A rover's bogie beam is a thin aluminium tube, 25 mm outside and 22 inside. It hangs on an M8 pivot screw that enters from one side, square to the tube's axis. I need the piece inside the tube that the screw pulls against, so that the tube's wall isn't crushed.

Datum: where the screw's axis crosses the tube's. A metal stack ends in a spacer, 12 outside and 8.2 inside, that comes through a 12.2 hole in the near wall and must land 9.5 mm before the datum. The screw reaches 11 mm beyond the spacer's end.

Two M3 bolts cross the tube vertically, 19 mm to each side of the screw. They are the only other things that can hold the piece, and it must go in from the tube's end.

In a hard bump the wheels twist the beam about its own axis with 8 N·m, which has to reach the pivot. There is one on each side of the rover, so two a year.

The screw should clamp metal on metal, so this is a turned plug of 6061-T6, 21.8 mm across to slide in the 22 mm bore, and 43 mm long. A flat is milled 9.5 mm from its axis, and the spacer lands there. The M8 thread starts at the flat and goes right through, so the screw has its full 11 mm of engagement.

It can't be allowed to turn or wander, or the thread would be lost inside the tube. Each end therefore has a slot 3.2 mm wide and 4.1 mm deep that straddles one vertical bolt. The slots' floors lie 17.4 mm from the middle, 0.1 mm from the bolts, which places the thread. With one bolt fitted the plug is pushed home, and the second bolt shuts it in.

The slots also pass on the twist. Each bolt takes 4 N·m over an effective 14.5 mm of height, about 280 N, or some 60 MPa of shear in an M3 core.

CAD program (CadQuery, mm):

```python
"""Barrel nut. The origin is the datum; z runs along the tube, y is vertical, and the screw comes in from +x."""

import cadquery as cq

STEER_Y = 231
SPIGOT_D = 21.8
DRUM_OUT = 209
SADDLE_BOLTS = 19
BARREL_L = 43
BARREL_SLOT = 3.2
SPACER_L = 12.5
BARREL_FLAT = STEER_Y - DRUM_OUT - SPACER_L

nut = cq.Workplane("XY").circle(SPIGOT_D / 2).extrude(BARREL_L / 2, both=True).faces(">Z").chamfer(1)

# the spacer bears here
flat = cq.Workplane("YZ", origin=(BARREL_FLAT, 0, 0)).rect(2 * SPIGOT_D, 2 * BARREL_L).extrude(SPIGOT_D)
nut = nut.cut(flat).faces(">X").workplane(origin=(0, 0, 0)).hole(8)

# the two vertical bolts stop it, clock it and pass on the beam's twist
slot = cq.Workplane("XY", origin=(0, 0, SADDLE_BOLTS - BARREL_SLOT / 2)).box(
    BARREL_SLOT, 2 * SPIGOT_D, BARREL_L, centered=(True, True, False)
)
nut = nut.cut(slot).cut(slot.mirror("XY"))

result = nut
```
